- **Job:** holds a 140 g meter on the lower lip of a 35 mm rail. It gives way when the meter is pressed on and is pulled down by a screwdriver to release it.
- **Datum:** y up from the middle of the housing's rail recess, which is 35.5 high; depth backward from the rail's front face, which is level with the housing's guide face.
- **Rail:** the meter hangs on the upper lip, so the lower edge lies at y = -16.95 to -17.55. The lip fills depth 0 to 1.
- **Housing guide:** T-slot 17.4 wide and 3 deep from y = -17.75 down to the underside at y = -39.3, where it is 17.8 wide. Beside its mouth the underside has notches out to x = ±10, whose roofs rise outward at 20°. It opens backward through a slit 9.6 wide. Above y = -26.25 the opening is 12.6 wide. The housing's back is at depth 5.
- **Spring:** 3.4 across, 14 long, pushing upward with about 10 N from a fixed post 1.6 wide at y = -34 to -37, which reaches depth 3.4.
- **Loads:** half of a 50 N tug on the meter; 100 N from a 5.5 mm blade.
- **Room below:** to y = -50.
- 200,000 a year.

It slides, snaps in and is levered at, so acetal suits it, moulded in one piece.

The catch is 12 wide. Its rail slot ends in a 45° slant that bears on the lip's back edge at an overlap of 1.3 to 1.5 and wedges the meter against the rail. Under a harder tug a flat 1.1 deep takes over. A ramp behind lets the rail push the catch down.

Flanges 17 × 2.6 run in the T-slot. They continue as two arms 16 long and 2.6 thick with 1.1 barbs, which snap out under the housing and stop upward travel. Passing the slot bends them 0.9, about 1.4 % strain. The catch's shoulders stop it after 3 mm downward; release needs 2.3 at most.

The spring lies in a closed-ended channel. A narrower groove lets the post in but keeps the spring from leaving. That groove thins the bar below the 5.8 × 2.5 eye to 1.3 × 3, which sees about 37 MPa at 100 N.

The part in FreeCAD (millimetres):

```python
"""Rail latch. y is the brief's; z runs backward from the latch's front face, which lies at depth 0.2."""

import FreeCAD as App
import Part
from FreeCAD import Vector
from math import radians, sqrt, tan

SIDES = (-1, 1)
DRAFT = 0.5
SLOPE = tan(radians(DRAFT))
PLAY = 0.2
HEIGHT = 79
SEAM = 30
BACK_R = 0.5
COVE_R = 0.4
RECESS_W = 35.5
RECESS_D = 5
RAIL_SLOT = 1.2
LATCH_T = 4.7
LATCH_W = 9
LATCH_OUT = 5
LATCH_END = -HEIGHT / 2 - LATCH_OUT
CATCH_W, CATCH_L, CATCH_REACH, CATCH_FLAT, LAND = 12, 8, 2.5, 1.1, 0.5
CATCH_Y = CATCH_REACH - RECESS_W / 2
FLANGE_W = 17
FLANGE_T = 2.6
UNDERSIDE = (SEAM - RECESS_D) * SLOPE - HEIGHT / 2
PAWL_W, PAWL_BARB, PAWL_LEAD = 2.6, 1.1, 3
PAWL_L = CATCH_Y - CATCH_L - UNDERSIDE
RAKE = tan(radians(20))  # draws the loaded pawls into their notches
EYE_W, EYE_L, EYE_BAR = 5.8, 2.5, 3  # for a 5.5 mm blade
SPRING_D = 3.4
SPRING_Y = -20
POST_W = 1.6
CHANNEL_L = 17.5


def prism(points, direction):
    """Extrudes the closed polygon through the points."""
    return Part.Face(Part.makePolygon(points + points[:1])).extrude(direction)


def drafted(w, h, depth, y, r=0, opposite=False):
    """Pocket of w x h at z = 0, centred on y, that narrows by the draft toward depth.

    r rounds its upright edges, or only two opposite ones.
    """
    wires = []
    for z in (0, depth):
        a, b = w / 2 - z * SLOPE, h / 2 - z * SLOPE
        points = [Vector(-a, y - b, z), Vector(a, y - b, z), Vector(a, y + b, z), Vector(-a, y + b, z)]
        wires.append(Part.makePolygon(points + points[:1]))
    pad = Part.makeLoft(wires, True, True)
    if r:
        edges = [e for e in pad.Edges if abs(e.CenterOfMass.z - depth / 2) < 0.01]
        if opposite:
            edges = [e for e in edges if e.CenterOfMass.x * (e.CenterOfMass.y - y) > 0]
        pad = pad.makeFillet(r, edges)
    return pad


def outline(z):
    """Outline of the catch and slider at height z."""
    d = z * SLOPE
    catch_x, latch_x = CATCH_W / 2 - d, LATCH_W / 2 - d
    back = CATCH_Y - CATCH_L + d
    cove_r, end_r = COVE_R + d, LATCH_W / 3 - d
    cove_x, cove_y = LATCH_W / 2 + COVE_R, CATCH_Y - CATCH_L - COVE_R
    end_x, end_y = LATCH_W / 2 - LATCH_W / 3, LATCH_END + LATCH_W / 3
    k = sqrt(0.5)
    right = [
        Vector(catch_x, CATCH_Y - d, z),
        Vector(catch_x, back, z),
        Vector(cove_x, back, z),
        Vector(cove_x - k * cove_r, cove_y + k * cove_r, z),
        Vector(latch_x, cove_y, z),
        Vector(latch_x, end_y, z),
        Vector(end_x + k * end_r, end_y - k * end_r, z),
        Vector(end_x, LATCH_END + d, z),
    ]
    p = right + [Vector(-v.x, v.y, v.z) for v in reversed(right)]
    return Part.Wire([
        Part.LineSegment(p[0], p[1]).toShape(),
        Part.LineSegment(p[1], p[2]).toShape(),
        Part.Arc(p[2], p[3], p[4]).toShape(),
        Part.LineSegment(p[4], p[5]).toShape(),
        Part.Arc(p[5], p[6], p[7]).toShape(),
        Part.LineSegment(p[7], p[8]).toShape(),
        Part.Arc(p[8], p[9], p[10]).toShape(),
        Part.LineSegment(p[10], p[11]).toShape(),
        Part.Arc(p[11], p[12], p[13]).toShape(),
        Part.LineSegment(p[13], p[14]).toShape(),
        Part.LineSegment(p[14], p[15]).toShape(),
        Part.LineSegment(p[15], p[0]).toShape(),
    ])


slot = RAIL_SLOT - PLAY

# catch and slider
latch = Part.makeLoft([outline(0), outline(LATCH_T)], True, True)

# flanges end in two pawls, which snap out under the housing
flange = Part.makeBox(FLANGE_W, CATCH_L - CATCH_REACH, FLANGE_T, Vector(-FLANGE_W / 2, CATCH_Y - CATCH_L, 0))
pawl = [(0, PAWL_L), (-PAWL_W, PAWL_L), (-PAWL_W, -PAWL_LEAD), (0, -PAWL_LEAD),
        (PAWL_BARB, -LAND), (PAWL_BARB, PAWL_BARB * RAKE), (0, 0)]
pawls = [prism([Vector(s * (FLANGE_W / 2 + x), UNDERSIDE + y, 0) for x, y in pawl], Vector(0, 0, FLANGE_T))
         for s in SIDES]
latch = latch.multiFuse([flange] + pawls).removeSplitter()

# slot whose slanted end bears on the rail's lip and draws the meter tight; the ramp that the lip pushes aside
for profile in (
    [(0, 0), (0, slot), (-CATCH_FLAT, slot), (-CATCH_FLAT - slot, 0)],
    [(0, RAIL_SLOT + LAND), (0, LATCH_T), (-CATCH_REACH, LATCH_T)],
):
    points = [Vector(-CATCH_W, CATCH_Y + y, z) for y, z in profile]
    latch = latch.cut(prism(points, Vector(2 * CATCH_W, 0, 0)))

# channel for the spring, a narrow way in for the housing's post, and the screwdriver eye
latch = latch.cut(drafted(SPRING_D + 2 * PLAY, CHANNEL_L, SPRING_D, SPRING_Y - CHANNEL_L / 2, COVE_R))
latch = latch.cut(drafted(POST_W + 2 * PLAY, CHANNEL_L, SPRING_D, LATCH_END))
latch = latch.cut(drafted(EYE_W, EYE_L, LATCH_T, LATCH_END + EYE_BAR + EYE_L / 2, BACK_R, opposite=True))

result = latch.removeSplitter()
Part.show(result)
```
